- Job: the bridge of a desktop plotter, on which the tool carriage rolls from side to side.
- It spans two upright plates whose inner faces are 510 apart. Each plate has two M5 clearance holes, 10 above and 10 below the beam's centre. The plates are 8 thick, with 1 mm washers.
- Four wheels with 45° flanks hold it from above and below, their axles 29.96 from its centre. They are 24 across with a 5.2 tread, and seat with the tread about 2 below the beam's face.
- A toothed belt, 6 wide and 1.4 thick, lies along the underside, passes between the beam and the lower wheels' treads, and is fixed at both ends.
- Load: 0.9 kg anywhere along the span, including a 4 N tool 43 ahead of the centre. Sag at most 0.05 mm.
- 2,000 a year; no budget for a special die.

The beam has to be bridge, wheel track and belt tray at once. Standard 20 × 40 V-slot in 6063 aluminium has all three in its section, so the work is sawing, tapping and anodising.

It stands upright. Its second moment is then about 47,000 mm⁴, and 0.9 kg at mid-span gives 8.8 × 510³/(48 × 69,000 × 47,000) = 0.01 mm.

The upright section also has two cores, 20 apart. Two screws in each end stop the tool's offset weight from turning the beam, which a single core would leave to friction. The cores are tapped M5, 15 deep; an M5 × 20 screw enters 11 after plate and washer.

The slot's 9.2 mouth seats the wheels' flanks. Its 6.2 throat takes the 6 mm belt, and its floor lies 4 below the wheel's tread, enough for a belt 1.4 thick.

CAD program (CadQuery, mm):

```python
"""X beam, lengthwise along z about its centre; y is up."""

import cadquery as cq

GRID = 20
PROFILE_R = 1.5
V_MOUTH, SLOT_W, LIP = 9.2, 6.2, 1.8
CHAMBER_W, CHAMBER_DEPTH, SLOT_DEPTH = 11, 3.6, 6
CORE_D = 4.2
END_TAP_DEPTH, END_TAP_MOUTH = 15, 5.6
CORES = [(0, GRID / 2), (0, -GRID / 2)]
VOID = [(3.1, 6), (6.1, 3), (8.2, 3)]  # a quarter of the hollow between the two cores
RAIL_X = 240
M5_WASHER_THICK = 1
BEARING_W = 5
SHIM_T = 1
HUB_HALF = BEARING_W + SHIM_T / 2
SPACER_L = 8.5
PLATE_IN = HUB_HALF + SPACER_L + M5_WASHER_THICK  # to an upright plate's inner face, from the centre of the rail it rolls along, which lies RAIL_X from the beam's middle
BEAM_L = 2 * (RAIL_X + PLATE_IN)


def v_slot(cells):
    """The section of a V-slot profile, one cell wide and one or two high."""
    half = [(V_MOUTH / 2, 0), (SLOT_W / 2, (SLOT_W - V_MOUTH) / 2), (SLOT_W / 2, -LIP), (CHAMBER_W / 2, -LIP), (CHAMBER_W / 2, -CHAMBER_DEPTH), (SLOT_W / 2, -SLOT_DEPTH)]
    slot = half[::-1] + [(-x, y) for x, y in half]
    cores = [(0, (k - (cells - 1) / 2) * GRID) for k in range(cells)]
    places = [(0, cells * GRID / 2, 0), (0, -cells * GRID / 2, 180)]
    places += [(side * GRID / 2, y, -90 * side) for _, y in cores for side in (-1, 1)]
    slots = [cq.Location(cq.Vector(x, y, 0), cq.Vector(0, 0, 1), angle) for x, y, angle in places]
    section = (
        cq.Sketch()
        .rect(GRID, cells * GRID)
        .vertices()
        .fillet(PROFILE_R)
        .reset()
        .push(slots)
        .polygon(slot + slot[:1], mode="s")
        .reset()
        .push(cores)
        .circle(CORE_D / 2, mode="s")
        .reset()
    )
    if cells == 2:
        right = [(x, -y) for x, y in VOID] + VOID[::-1]
        hollow = right + [(-x, -y) for x, y in right]
        section = section.polygon(hollow + hollow[:1], mode="s")
    return section


length = BEAM_L

profile = cq.Workplane("XY").placeSketch(v_slot(2)).extrude(length / 2, both=True)
for end in (">Z", "<Z"):
    profile = (
        profile.faces(end)
        .workplane(origin=(0, 0, 0))
        .pushPoints(CORES)
        .cskHole(5, END_TAP_MOUTH, 90, depth=END_TAP_DEPTH)
    )

result = profile
```
